- Holds a cable clamp behind a robot's connector plate, so that clamp and plate come out together.
- Datum: the plate's inner face, at the height of the clamp's foot.
- The clamp's foot is 71 wide and 30 deep, centred 107.8 mm behind the plate's inner face. Its two M6 screws are 52 apart, across the width.
- The plate is 6.35 thick, with two 6.6 mm holes 32 apart, 6.35 below the clamp's foot.
- Everything passes through an opening whose lower edge lies 14.7 below the clamp's foot.
- Load: a 200 N hand pull on the cables, in any direction.
- Dry, closed space.
- Yearly need: 500.

A bent bracket would need its own flange and bends. A length of flat bar needs only a saw, a drill and a tap. I take 76.2 × 12.7 mm 6061-T6 bar, which carries the 71 mm clamp with 2.6 mm to spare on each side and passes the opening with 2 mm below it.

Cut to 124.8 mm, it ends 2 mm past the clamp. The bar butts against the plate, and two M6 screws enter its end at mid-thickness, leaving 3.35 mm of metal above and below the thread.

A 200 N pull downward at 107.8 mm gives 21.6 Nm. That is about 11 MPa in the bar and, pivoting on its lower edge, 1.7 kN in each screw. The clamp's threads go right through, so chips fall out and no nuts are needed.

The model, in FreeCAD:

```python
"""Clamp shelf. The origin lies on its underside, below the middle of the clamp; the plate's inner face is at x = 107.8, and the clamp's foot at z = 12.7."""

import FreeCAD as App
import Part
from FreeCAD import Vector

PITCH = {6: 1}
POINT = 0.3  # a 118 degree drill's point, in diameters
X = Vector(1, 0, 0)


def tapped(mouth, way, size, depth):
    """A blind tapped hole as the tools leave it; way points out of the mouth."""
    d = size - PITCH[size]
    end = mouth - way * depth
    floor = end - way * (3 * PITCH[size])
    thread = Part.makeCylinder(size / 2, depth, mouth, way * -1)
    pilot = Part.makeCylinder(d / 2, 3 * PITCH[size], end, way * -1)
    point = Part.makeCone(d / 2, 0, POINT * d, floor, way * -1)
    return thread.multiFuse([pilot, point])


BOX_REAR = 267
CLAMP_LENGTH = 30
CLAMP_SPAN = 52
CONNECTOR_SHEET, GASKET = 6.35, 0.8

SHELF_WIDTH, SHELF, SHELF_FRONT, SHELF_AT = 76.2, 12.7, -CLAMP_LENGTH / 2 - 2, Vector(160, -17, 50)  # carries the base's clamp, so that the harness goes in and out with the connector plate
SHELF_BACK = BOX_REAR + GASKET - SHELF_AT.x
SCREW, SCREW_LENGTH, SCREW_SPAN = 6, 20, 32
THREAD_DEPTH = SCREW_LENGTH + 2 - CONNECTOR_SHEET

part = Part.makeBox(SHELF_BACK - SHELF_FRONT, SHELF_WIDTH, SHELF, Vector(SHELF_FRONT, -SHELF_WIDTH / 2, 0))
for side in (1, -1):
    # the connector plate's screws
    part = part.cut(tapped(Vector(SHELF_BACK, side * SCREW_SPAN / 2, SHELF / 2), X, SCREW, THREAD_DEPTH))
    # the clamp's screws, tapped through
    part = part.cut(Part.makeCylinder(SCREW / 2, SHELF + 2, Vector(0, side * CLAMP_SPAN / 2, -1)))

result = part
Part.show(result)
```
